Please design the top deck of a 9.1 kg survey quadcopter, 30 a year. Our shop can't cut carbon. Datum: body centre, x right, in mm.

- Four arm blocks, 30 wide, point outward at 35° to x. Their pivots are at (±106.3, ±156.8), 26 below your underside. M3 threads lie 24 and 34 inboard of each pivot, 11 either side. Each block pushes inward with 290 N.
- A 14 wide tongue on each arm sweeps a 30 radius about its pivot and must pass. From 2.4 inboard of the pivot outward, the arm itself stands above your underside.
- M3 posts: (±60, ±156), (±109, ±82), (±69, ±60). M3 threads in two aluminium blocks, 22 x 10, that lead the work lamps' heat into your deck: (±40.5, 158). M4 posts: (±85, ±12), (±105, ±12).
- Grommets for 20 holes in 2 mm panel: (0, ±52). M16 button: (117, 0). Access for a long 2 mm hexagon key: (±52, 44).
- A 44 x 62 controller sits at the centre. A sealed cover, 127 x 236, encloses the middle.

Hands and leads touch the edges.

The plate mainly ties four arm blocks together and carries many holes. With carbon ruled out, I laser-cut it from 2 mm 7075-T6 sheet, which also suits the grommets. Four M3 screws share each block's 290 N, so each bears 73 N on 3 x 2 mm, or 12 MPa.

At the plate's underside the arm's tongue reaches √(30² - 26²) = 15 mm inboard of the pivot. A notch 15.2 mm wide, running to 18 mm inboard, lets it through, and the plate ends 3 mm short of the pivot, 0.6 mm clear of the arm itself.

Two 92 x 34 mm windows at y = ±84 save about 34 g. They lie wholly under the sealed cover, so they let no water in, and they leave the controller's seat whole. Their corners have 8 mm radii. Rim and windows are chamfered 0.3 mm on both faces for hands and leads. Screw holes are 3.4 and 4.5 mm.

CAD program (CadQuery, mm):

```python
"""Upper plate."""

import math
import cadquery as cq

CLEAR = {2: 2.4, 2.5: 2.9, 3: 3.4, 4: 4.5}
WALL = 2  # printed walls
ROTOR_OFFSET = 275  # rotors on a square of 550
SWEEP = 35
ARM_REACH = 206  # pivot to motor, in plan
PLATE_T = 2
DECK_Z = 393
BELLY_Z = DECK_Z - PLATE_T
FORK_W, FORK_GAP = 30, 14.2
FORK_THROAT = -27
FORK_TOP_SCREWS = [(x, y) for x in (-24, -34) for y in (-11, 11)]
END_WALL = [(0, 153), (12, 153), (27, 165), (54, 165), (67, 161), (75, 154)]  # outer face, half
PLATE_NOSE = [(0, 156), (13, 156), (28, 168), (55, 168), (69, 164)]
PLATE_FLANK = [(103, 113), (138, 46), (138, 0)]
PLATE_BREAK = 0.3  # chamfer on both faces of the rim and the windows, for hands and leads
PLATE_FILLET = 2.5
UPPER_TAB_END = -3
UPPER_NOTCH = -18
END_POST = (60, 156)
SIDE_POST = (109, 82)
BOX_POST = (69, 60)
DRIVER_HOLE = 6
WINDOW_R = 8
UPPER_WINDOW, UPPER_WINDOW_Y, UPPER_GROMMET_Y = (92, 34), (-84, 84), 52
STOP_AT = (117, 0)
FAN_X = 40.5
STOP_THREAD = 16
LAMP_BLOCK = (22, 10)  # leads each work lamp's heat into both plates
SKID_X = 231
SPLAY = 20
BUMPER_D = 35
LEG_SPAN = (BELLY_Z - BUMPER_D / 2) / math.cos(math.radians(SPLAY))  # skid axis to lower plate
LEG_TOP_X = SKID_X - LEG_SPAN * math.sin(math.radians(SPLAY))
SOCKET_SCREWS = [(x, y) for x in (-10, 10) for y in (-12, 12)]
RAIL_X = 49
KEEPER_OUT = 3
KEEPER_Y = 44


def sin(angle):
    return math.sin(math.radians(angle))


def cos(angle):
    return math.cos(math.radians(angle))


def quarters(x, y):
    return [(x, -y), (-x, -y), (-x, y), (x, y)]


def both_sides(half):
    """A line of points from x = 0 outward, with its mirror image before it."""
    return [(-x, y) for x, y in half[::-1] if x] + [(x, y) for x, y in half if x]


def all_round(quarter):
    """A quarter outline from the y axis to the x axis, mirrored into the whole."""
    half = both_sides([p for p in quarter if p[1]])
    return half + [(x, -y) for x, y in half[::-1]]


PIVOT_XY = (ROTOR_OFFSET - ARM_REACH * cos(SWEEP), ROTOR_OFFSET - ARM_REACH * sin(SWEEP))
FORKS = [(*at, turn) for at, turn in zip(quarters(*PIVOT_XY), (-SWEEP, 180 + SWEEP, 180 - SWEEP, SWEEP))]


def plan(fork, x, y):
    fork_x, fork_y, turn = fork
    return (fork_x + x * cos(turn) - y * sin(turn), fork_y + x * sin(turn) + y * cos(turn))


def upper_outline():
    """The rim's corners, with the end of the plate at a fork running from its left cheek to its right."""
    side, gap = FORK_W / 2 + 1, FORK_GAP / 2 + 0.5
    tab = [(UPPER_TAB_END, side), (UPPER_TAB_END, gap), (UPPER_NOTCH, gap), (UPPER_NOTCH, -gap), (UPPER_TAB_END, -gap), (UPPER_TAB_END, -side)]
    points = [(FORK_THROAT + 4, side), *tab, (FORK_THROAT + 4, -side)]
    return all_round([*PLATE_NOSE, *[plan(FORKS[3], x, y) for x, y in points], *PLATE_FLANK])


GROMMETS = {"Roof grommet": (20, 15, 25)}  # hole, bore, flange
WALL_POSTS = quarters(*END_POST) + quarters(*SIDE_POST)
LEG_POSTS = [(side * (LEG_TOP_X + x), y) for side in (1, -1) for x, y in SOCKET_SCREWS]
BOX_POSTS = quarters(*BOX_POST)
KEEPERS = [(side * (RAIL_X + KEEPER_OUT), KEEPER_Y) for side in (-1, 1)]
LAMP_BLOCKS = [(side * FAN_X, END_WALL[2][1] - WALL - LAMP_BLOCK[1] / 2) for side in (1, -1)]
BOTH_PLATES = WALL_POSTS + BOX_POSTS + LAMP_BLOCKS
UPPER_HOLES = {CLEAR[3]: BOTH_PLATES + [plan(f, *p) for f in FORKS for p in FORK_TOP_SCREWS], CLEAR[4]: LEG_POSTS,
               GROMMETS["Roof grommet"][0]: [(0, -UPPER_GROMMET_Y), (0, UPPER_GROMMET_Y)], STOP_THREAD + 0.2: [STOP_AT], DRIVER_HOLE: KEEPERS}

windows = (
    cq.Workplane("XY")
    .pushPoints([(0, y) for y in UPPER_WINDOW_Y])
    .rect(*UPPER_WINDOW)
    .extrude(PLATE_T)
    .edges("|Z")
    .fillet(WINDOW_R)
)

plate = (
    cq.Workplane("XY")
    .polyline(upper_outline())
    .close()
    .extrude(PLATE_T)
    .edges("|Z")
    .fillet(PLATE_FILLET)
    .cut(windows)
    .faces("|Z")
    .edges()
    .chamfer(PLATE_BREAK)
)

for d, places in UPPER_HOLES.items():
    plate = plate.cut(cq.Workplane("XY").pushPoints(places).circle(d / 2).extrude(PLATE_T))

result = plate
```
